If a robot's turret overruns, a lug pushes a sliding steel block round a curved channel. A buffer on each side of the block must bring it to rest.

- The channel is 24 mm wide and 20 mm high, with a centre line of radius 88.5 mm. Its closed end is round and lies 108° from the middle.
- The block's ends are round, radius 11.7 mm, centred 24° either side of the middle.
- One buffer must take 140 J within 23° of block travel.
- It may push back with no more than 8 kN, or the lug is overloaded.
- It must move freely in the channel until it is hit, and may be thrown away afterwards.
- The channel is greased. 600 are needed a year, and one shape should serve both sides.

Polyurethane of about 60 Shore D takes this much energy in so small a channel. At 600 a year a mould isn't needed: the outline is flat, so I mill it from 18 mm sheet.

The section is 19 × 18 mm, which leaves 2.5 mm each side and 2 mm above for the material to swell into. It fills the channel when squeezed by 1 − 342/480 = 29 %, and turns hard only then.

The length follows from the travel. The middle line is a 120 mm arc, so 29 % of the body is about 34 mm, or 22° at this radius. I estimate 164 J and 7.5 kN at that point, to be confirmed on a drop test.

One end is round, for the channel's end. The other is hollowed to radius 11.73 mm, so the block bears on it fully, and its tips are rounded 1 mm. Turned over, the same piece fits the other side.

The model, in CadQuery:

```python
"""J1 buffer."""

import math
import cadquery as cq

GROOVE_W = 24
J1_STOP_R, SLIDER_W = 88.5, GROOVE_W - 0.6
BUFFER_W = 19
BUFFER_T = 18
# span: the chord from its round back to its hollow seat, whose radius is seat
width, span, r, seat = BUFFER_W, 111, J1_STOP_R, SLIDER_W / 2 + 0.03


def buffer_outline():
    """From the round back at the origin along x to the hollow seat."""
    half = width / 2
    drop = math.sqrt(r**2 - (span / 2) ** 2)
    rise = r - drop
    dx, dy = half * span / 2 / r, half * drop / r
    return (
        cq.Workplane("XY")
        .moveTo(-dx, dy)
        .threePointArc((span / 2, rise + half), (span + dx, dy))
        .lineTo(span - dx, -dy)
        .threePointArc((span / 2, rise - half), (dx, -dy))
        .threePointArc((-dy, -dx), (-dx, dy))
        .close()
    )


buffer = buffer_outline().extrude(BUFFER_T)
buffer = buffer.cut(cq.Workplane("XY").center(span, 0).circle(seat).extrude(BUFFER_T))
buffer = buffer.edges("|Z").filter(lambda e: e.Center().x > span / 2).fillet(1)

result = buffer
```
